Please design the stiffener for a robot pedestal's corners. A column's flat face rises from a foot plate to a head plate 275.5 mm above it. Both plates stick out past the column, the foot by 105 mm and the head by 110. Four stiffeners per pedestal, 800 a year.

Take the line where column and foot plate meet as datum, in the stiffener's own middle plane. An M16 screw of the robot enters the head plate 40 mm out from the column and 25 mm to the side, and its tip may show below. The foot plate's screw is 60 mm out and 70 mm to the side, with a 25 mm wide driver above it. Weld seams with 8 mm legs fill the corners between column and plates.

When the robot brakes, each of its screws pulls or pushes with 5.4 kN.

The robot's screw pulls on the head plate 40 mm outside the column, where the plate alone would bend. The stiffener has to reach past that point, so its head is 45 mm wide. At the foot it runs 95 mm out, well past the screw at 60, to bring the load down close to where the foot is held.

Between them the outer edge slopes, after a 15 mm upright at the toe, so that the weld doesn't end on a knife edge.

I cut 12 mm off both inner corners to pass those seams. That leaves 33 mm of contact under the head plate. At 10 mm thick this is 330 mm², and 5,400 / 330 = 16 MPa. The plate's side is 20 mm from the M16 screw's axis, so the tip is clear.

It is a flat shape without holes, laser-cut from S355, welded in and painted with the pedestal.

The part in OpenSCAD (millimetres):

```openscad
// Pedestal gusset.

$fn = 96;

SEAT_STOCK = 0.5;
PEDESTAL_HEIGHT = 310;
PEDESTAL_FOOT_T = 15;
PEDESTAL_TOP_PLATE = 20;
PEDESTAL_TOP_T = PEDESTAL_TOP_PLATE - SEAT_STOCK;
COLUMN_HEIGHT = PEDESTAL_HEIGHT - PEDESTAL_FOOT_T - PEDESTAL_TOP_T;
GUSSET_T = 10;
GUSSET_FOOT = 95;
GUSSET_HEAD = 45;

rotate([90, 0, 0])
    linear_extrude(height = GUSSET_T, center = true)
        polygon([
            [0, 12],
            [12, 0],
            [GUSSET_FOOT, 0],
            [GUSSET_FOOT, 15],
            [GUSSET_HEAD, COLUMN_HEIGHT],
            [12, COLUMN_HEIGHT],
            [0, COLUMN_HEIGHT - 12]
        ]);
```
